One finger, pressing with no more than 80 N, must free a pair of locked pliers through this lever, which rocks on a 2.5 mm rivet inside the lower handle. From that rivet (x rearward, y toward the upper handle), the handle is 6.4 mm wide inside at the pivot and 5.7 mm at x = −18, where its floor lies at y = −2.8; a link 4.76 mm thick rests on the lever at y = −0.2 between x = −19 and −13 with 32 N, and has to be lifted at least 1 mm within 6.4 degrees of travel. A soft grip is to be moulded round the tail, where the finger presses about 32 mm behind the rivet. The yearly number is 200,000, for damp and oily toolboxes.

The arms settle the force. With the finger at 32 mm and the link at 13 to 19 mm, the gain is 2.4 at first and 1.7 at the end, so 32 N on the nose asks for about 13 N before friction. At 6.4 degrees an arm of 13 mm lifts 1.4 mm, enough to free the link.

The lever is a narrow channel pressed from 1.21 mm C45 sheet, hardened and nickel plated. It is 6 mm wide at the rivet, with a 2.7 mm hole for easy rocking.

The nose narrows to 4.8 mm. The link therefore lands on the edges of both walls, and the channel's back passes the load straight to the handle's floor, not to the rivet.

The tail runs to x = 34. Its walls step down at x = 15, where the grip begins, and rise again in a barb at x = 26 that keeps the grip from pulling off.

The part in FreeCAD (millimetres):

```python
"""Release lever."""

import math

import FreeCAD as App
import Part
from FreeCAD import Vector

LEVER_PIVOT = Vector(53, -15, 0)
NOSE_Y = -15.2  # where the link's hump lands on the lever's nose
RIVET_PLAY = 0.1
LEVER_RIVET = (2.5, 2, 3.6, 0.9)
LEVER_HOLE = LEVER_RIVET[0] + 2 * RIVET_PLAY
LEVER_SHEET = 1.21
WALL = 30
BARREL = 5.3
NOSE, NOSE_X, GRIP_X, TAIL_X = NOSE_Y - LEVER_PIVOT.y, -20, 15, 34
LEVER_ROWS = [(-21, -2.7, WALL, 2.4, 2.3), (-16, -2.9, WALL, 2.4, 2.3), (-8, -3.6, WALL, 2.7, 2.6), (0, -4.7, WALL, 3, 2.8),
              (8, -5.8, WALL, 2.7, 2.6), (16, -6.3, WALL, 2.4, 2.3), (26, -5.9, WALL, 2.7, 2.6), (36, -4.8, WALL, 2.5, 2.4)]
LEVER_SIDE = [(NOSE_X, -9, 0), (TAIL_X, -9, 0), (TAIL_X, -2.8, 1), (26.5, -1.8, 0.4), (26, -3, 0.4), (GRIP_X, -3, 0), (GRIP_X, -1.9, 0),
              (7, -1.2, 12), (0, 4.4, 3.2), (-9, NOSE, 4), (NOSE_X, NOSE, 0.6)]


def outline(corners):
    """A block with rounded corners."""
    points = [Vector(x, y, -BARREL - 1) for x, y, radius in corners]
    block = Part.Face(Part.makePolygon(points + points[:1])).extrude(Vector(0, 0, 2 * (BARREL + 1)))
    for x, y, radius in corners:
        if radius:
            corner = Vector(x, y, 0)
            edge = min(block.Edges, key=lambda e: e.CenterOfMass.distanceToPoint(corner))
            block = block.makeFillet(radius, [edge])
    return block


def faired(rows, count):
    """Rows at even steps, on curves that pass through the given ones without overshooting."""
    rates = [[(q - p) / (b[0] - a[0]) for p, q in zip(a, b)] for a, b in zip(rows, rows[1:])]
    slopes = [rates[0], *([2 * p * q / (p + q) if p * q > 0 else 0 for p, q in zip(a, b)] for a, b in zip(rates, rates[1:])), rates[-1]]
    for i in range(count + 1):
        x = rows[0][0] + (rows[-1][0] - rows[0][0]) * i / count
        k = sum(row[0] < x for row in rows[1:-1])
        step = rows[k + 1][0] - rows[k][0]
        t = (x - rows[k][0]) / step
        yield [a + t * t * (3 - 2 * t) * (b - a) + step * t * (1 - t) * ((1 - t) * p - t * q)
               for a, b, p, q in zip(rows[k], rows[k + 1], slopes[k], slopes[k + 1])]


def channel(rows, inset=0):
    """The solid that a channel's outside wraps; with inset, the room inside it."""
    sections = []
    for x, back, height, half, radius in faired(rows, 3 * len(rows)):
        arcs = []
        for side_y, side_z, start in ((1, 1, 0), (-1, 1, 90), (-1, -1, 180), (1, -1, 270)):
            y = back + height / 2 + side_y * (height / 2 - radius)
            z = side_z * (half - radius)
            angles = [math.radians(start + turn) for turn in (0, 45, 90)]
            arcs.append(Part.Arc(*[Vector(x, y + (radius - inset) * math.cos(a), z + (radius - inset) * math.sin(a)) for a in angles]))
        edges = []
        for arc, following in zip(arcs, arcs[1:] + arcs[:1]):
            edges += [arc.toShape(), Part.LineSegment(arc.EndPoint, following.StartPoint).toShape()]
        sections.append(Part.Wire(edges))
    return Part.makeLoft(sections, True, False, False, 8)


def pressing(rows, sheet, side):
    """A channel of one thickness, trimmed to its outline from the side."""
    return channel(rows).common(outline(side)).cut(channel(rows, sheet))


lever = pressing(LEVER_ROWS, LEVER_SHEET, LEVER_SIDE)
lever = lever.cut(Part.makeCylinder(LEVER_HOLE / 2, 2 * (BARREL + 1), Vector(0, 0, -BARREL - 1)))

result = lever
Part.show(result)
```
